Lower half of a drone's folding front right arm; it carries a motor and stands on the ground. Datum: hinge axis; z 0 is the joint with the arm's screwed-on cover.

- Hinge: 4.2 mm post, 110° swing. A horseshoe spring surrounds a 7.2 mm journal from z -2 to -5.9; its two bumps, radius 1.2, sit 105° either side of its middle and must hold both end positions.
- Within 11 mm of the axis the body leaves room only down to z -2.15 beside the journal.
- Motor axis 68 mm out: 13.2 mm base at z -2.9, two M1.6 screws on a 9 mm circle, 16 mm bell from z -0.2, shaft clip to z -4.
- Cover: hollow up to z 1.9 near the hinge; bosses at 22 and 50 mm end at z -2.4 and take 1.7 mm tapping screws with 3.2 mm heads, driven from below.
- A push-on guard needs a 19 mm round, tapering downward 0.6° a side. Above z -4.5 the guard is only a cuff, 64° wide and centred 5° anticlockwise, seen from above, of the arm's outward line; it must not turn.
- Ground at z -38.
- Three 0.8 mm wires pass from motor to body.
- Thrust 0.8 N, reaction 9 mN·m.
- 100,000 yearly.

The wires need a way through and the thrust needs depth, so the arm is an open ABS channel, 8.4 mm wide and 6.5 mm deep with 1.1 mm walls. It is moulded in one piece with pod, journal and leg. Zigzag ribs under the wires resist twist.

The neck may be only 2 mm deep below the joint. A solid keel there rises 1.8 mm into the cover, about 4.4 wide and 3.8 deep in all. Thrust bends it with 0.8 × 65 = 52 N·mm, and 52/10.6 mm³ is about 5 MPa. The wires pass beside the keel and leave through the barrel's open back, open or folded.

The journal has four notches for the spring's two bumps. Each lies 1° past its stop, so the spring presses the arm home.

The motor sits in a recess with a 4.4 mm hole for the clip. The pod's tapered outside takes the guard. Below it a flat leg narrows from 7.2 × 3.3 to 5 × 2.6 mm at the ground.

CAD program (CadQuery, mm):

```python
"""Front arm right."""

import math
import cadquery as cq

DRAFT = 1.0
WALL = 1.2
THIN = 1.1
CLEAR = 1.9
HEAD_ROOM = 3.6
CUP = 5.6
FRONT_HINGE = (24, -35, 38)
FOLD = 110
ARM_LENGTH = 68
ARM_HALF = 4.2
ARM_DEPTH = 6.5
NECK_END = 11
NECK_DEPTH = 2
ARM_SCREWS, ARM_SEAT, ARM_BRACES = (22, 50), -3.5, 3
KEEL_SIDES, KEEL_TOP = (-1.6, 2.8), 1.8  # the keel that stiffens the neck and stands up into the cover
BARREL_R = 5.2
TRUNNION_D = 7.2
TRUNNION_END = -5.9
POST_D = 4.2
WIRE_EXIT = 15
DETENT_BUMP = 1.2
DETENT_BITE = 0.35
DETENT_ANGLE = 105
NOTCH_LEAD = 1
POD_R, POD_DEPTH, MOTOR_SEAT = 9.5, 9, -2.9
LEG_RADIUS, LEG_ANGLE, LEG_TOP, LEG_FOOT = 7, -23, (3.3, 7.2), (2.6, 5)
MOTOR_HOLES = 9  # M1.6 on a 9 mm circle
COLLAR_TOP = -4.5
CUFF_HALF = 32
GUARD_TURN = -5  # of the left front guard from its arm


def polar(radius, angle):
    return radius * math.cos(math.radians(angle)), radius * math.sin(math.radians(angle))


def even(half):
    """A whole outline from its right half."""
    return [*half, *((-p[0], *p[1:]) for p in reversed(half))]


def outline(plane, points, inset=0.0):
    """A closed wire through corners (x, y) or (x, y, radius), set in by inset; the first corner is sharp."""
    corners = [cq.Vector(p[0], p[1]) for p in points]
    turn = math.copysign(1, sum(a.cross(b).z for a, b in zip(corners, corners[1:] + corners[:1])))
    wire = plane
    for k, p in enumerate(corners):
        a, b = (p - corners[k - 1]).normalized(), (corners[(k + 1) % len(corners)] - p).normalized()
        p = p + cq.Vector(-a.y - b.y, a.x + b.x) * (turn * inset / (1 + a.dot(b)))
        if k == 0:
            wire = wire.moveTo(p.x, p.y)
        elif len(points[k]) > 2:
            radius = points[k][2] - inset * math.copysign(1, turn * a.cross(b).z)
            half = math.acos(a.dot(b)) / 2
            first, last = p - a * (radius * math.tan(half)), p + b * (radius * math.tan(half))
            middle = p + (b - a).normalized() * (radius * (1 / math.cos(half) - 1))
            wire = wire.lineTo(first.x, first.y).threePointArc((middle.x, middle.y), (last.x, last.y))
        else:
            wire = wire.lineTo(p.x, p.y)
    return wire.close()


def slab(at, width, length, start, end, draft=DRAFT):
    """A block extruded from height start to end; it narrows toward end by the draft."""
    return cq.Workplane("XY", origin=(at[0], at[1], start)).rect(width, length).extrude(end - start, taper=draft)


def peg(at, d, start, end, draft=0.6):
    """A round boss or hole of diameter d at height start; it narrows toward end by the draft."""
    length = abs(end - start)
    tip = d / 2 - length * math.tan(math.radians(draft))
    way = cq.Vector(0, 0, math.copysign(1, end - start))
    return cq.Workplane(obj=cq.Solid.makeCone(d / 2, tip, length, cq.Vector(at[0], at[1], start), way))


def hole(at, d, start, end):
    return cq.Workplane("XY", origin=(at[0], at[1], start)).circle(d / 2).extrude(end - start)


def arm_half(inset):
    """The arm's beam below its seam."""
    flank = [(-1, 2), (-1, -NECK_DEPTH), (NECK_END, -NECK_DEPTH, 4), (NECK_END + 6, -ARM_DEPTH, 4), (ARM_LENGTH, -ARM_DEPTH), (ARM_LENGTH, 2)]
    section = even([(ARM_HALF + 0.6, 3), (ARM_HALF + 0.6, 3.4 - ARM_DEPTH), (ARM_HALF - 1.7, -ARM_DEPTH, 2)])
    length = ARM_LENGTH - 6
    return (
        slab((length / 2, 0), length - 2 * inset, 2 * (ARM_HALF - inset), 0, -ARM_DEPTH - 1, 1.5)
        .intersect(outline(cq.Workplane("XZ"), flank, inset).extrude(6, both=True))
        .intersect(outline(cq.Workplane("YZ", origin=(-1, 0, 0)), section, inset * 0.95).extrude(ARM_LENGTH + 1))
    )


def wire_window(bottom, top):
    """The barrel's open back: the wires leave by it, open or folded."""
    edge = 180 - FOLD / 2 - WIRE_EXIT
    corners = [polar(8, edge + (360 - 2 * edge) * k / 4) for k in range(5)]
    wedge = cq.Workplane("XY", origin=(0, 0, bottom)).polyline([*corners, (0, 0)]).close().extrude(top - bottom)
    return wedge.cut(hole((0, 0), TRUNNION_D + 0.6, bottom, top))


# an open channel from the hinge barrel to the motor pod; the hinge's axis is z, the seam z = 0
pod = (ARM_LENGTH, 0)
part = (
    arm_half(0)
    .union(peg((0, 0), 2 * BARREL_R, 0, -NECK_DEPTH, DRAFT))
    .union(peg(pod, 2 * POD_R, 0, -POD_DEPTH))
    .union(peg((0, 0), TRUNNION_D, -NECK_DEPTH, TRUNNION_END + 0.5))
    .union(peg((0, 0), TRUNNION_D - 0.08, TRUNNION_END + 0.5, TRUNNION_END, 35))
)
channel = cq.Workplane("XY", origin=(0, 0, -9)).box(ARM_LENGTH - POD_R - 0.6, 10, 10, centered=(False, True, False))
part = (
    part.cut(arm_half(THIN).intersect(channel))
    .cut(hole((0, 0), 2 * (BARREL_R - THIN), THIN - NECK_DEPTH, 1))
    .cut(wire_window(-NECK_DEPTH - 0.5, 1))
)

# the neck is solid but for the wires' groove, and its keel runs from the post to the first screw
part = part.union(slab((NECK_END - 2.9, 0.85), 7.8, 5.4, 0.5 - NECK_DEPTH, 0))
near, far = KEEL_SIDES
plan = [(0.5, near), (NECK_END + 1, near), (ARM_SCREWS[0] - 2.5, 0.2), (ARM_SCREWS[0] - 2.5, 1.8), (NECK_END + 1, far), (0.5, far)]
profile = [
    (0, THIN - NECK_DEPTH - 0.3),
    (NECK_END, THIN - NECK_DEPTH - 0.3),
    (NECK_END + 6.4, 0.6 - ARM_DEPTH),
    (ARM_SCREWS[0], 0.6 - ARM_DEPTH),
    (ARM_SCREWS[0], -1),
    (NECK_END + 4, KEEL_TOP),
    (0, KEEL_TOP),
]
keel = (
    outline(cq.Workplane("XY", origin=(0, 0, -ARM_DEPTH)), plan, -0.08)
    .extrude(KEEL_TOP + ARM_DEPTH, taper=0.6)
    .intersect(cq.Workplane("XZ").polyline(profile).close().extrude(5, both=True))
)
part = (
    part.union(keel)
    .cut(peg((0, 0), POST_D + 0.17, TRUNNION_END - 0.1, THIN - NECK_DEPTH))
    .cut(peg((0, 0), POST_D + 0.8, TRUNNION_END, TRUNNION_END + 0.5, 40))
    .cut(peg((0, 0), POST_D + 0.5, KEEL_TOP, THIN - NECK_DEPTH))
)

# detent notches, open and folded
reach = TRUNNION_D / 2 + DETENT_BUMP - DETENT_BITE
for a in (DETENT_ANGLE, -DETENT_ANGLE):
    for way in (1, -1):
        at = polar(reach, 180 + a + way * (FOLD / 2 + NOTCH_LEAD))
        part = part.cut(peg(at, 2 * DETENT_BUMP + 0.05, TRUNNION_END - 0.1, -NECK_DEPTH))

# motor seat with its wire notch, and the hollow skirt below
part = (
    part.cut(peg(pod, 2 * (POD_R - THIN), 0, MOTOR_SEAT, DRAFT))
    .cut(peg(pod, 2 * (POD_R - THIN) - 0.2, -POD_DEPTH, MOTOR_SEAT - WALL, DRAFT))
    .cut(slab((ARM_LENGTH - (POD_R + 9) / 2, 0), POD_R - 5, 4.4, 0, MOTOR_SEAT))
    .cut(hole(pod, 4.4, -6, 0))
)
for side in (1, -1):
    part = part.cut(hole((ARM_LENGTH, side * MOTOR_HOLES / 2), 1.8, -6, 0))

# sunk seats of the cover's screws, which tie the channel's walls together
inside = arm_half(THIN / 2)
for x in ARM_SCREWS:
    seat = slab((x, 0), CUP + 0.8, 2 * ARM_HALF, -ARM_DEPTH, ARM_SEAT + THIN).intersect(inside)
    part = (
        part.union(seat)
        .cut(peg((x, 0), HEAD_ROOM, -ARM_DEPTH, ARM_SEAT))
        .cut(hole((x, 0), CLEAR, -ARM_DEPTH, 0))
    )

# a zigzag of ribs below the wires keeps the channel from twisting
first, pitch = ARM_SCREWS[0] + CUP / 2, (ARM_SCREWS[1] - ARM_SCREWS[0] - CUP) / ARM_BRACES
for k in range(ARM_BRACES):
    brace = (
        slab((0, 0), 12, THIN, -ARM_DEPTH, ARM_SEAT + THIN - 0.2, 0.6)
        .rotate((0, 0, 0), (0, 0, 1), 42 * (-1) ** k)
        .translate((first + (k + 0.5) * pitch, 0, 0))
    )
    part = part.union(brace.intersect(inside))

# two ribs that flank the guard's cuff
for side in (1, -1):
    rib = (
        slab((POD_R, 0), 1.8, 1.2, 0, COLLAR_TOP + 0.3)
        .rotate((0, 0, 0), (0, 0, 1), GUARD_TURN + side * (CUFF_HALF + 4.2))
        .translate((ARM_LENGTH, 0, 0))
    )
    part = part.union(rib)

levels = [(MOTOR_SEAT - 0.6, (LEG_TOP[0] + 0.15, LEG_TOP[1] + 0.2)), (-POD_DEPTH, LEG_TOP), (-FRONT_HINGE[2], LEG_FOOT)]
leg = (
    cq.Workplane("XY")
    .placeSketch(*(cq.Sketch().rect(*size).vertices().fillet(1.2).moved(cq.Location(cq.Vector(LEG_RADIUS, 0, z))) for z, size in levels))
    .loft(ruled=True)
    .rotate((0, 0, 0), (0, 0, 1), LEG_ANGLE)
    .translate((ARM_LENGTH, 0, 0))
)
part = part.union(leg)

result = part.mirror("XZ")
```
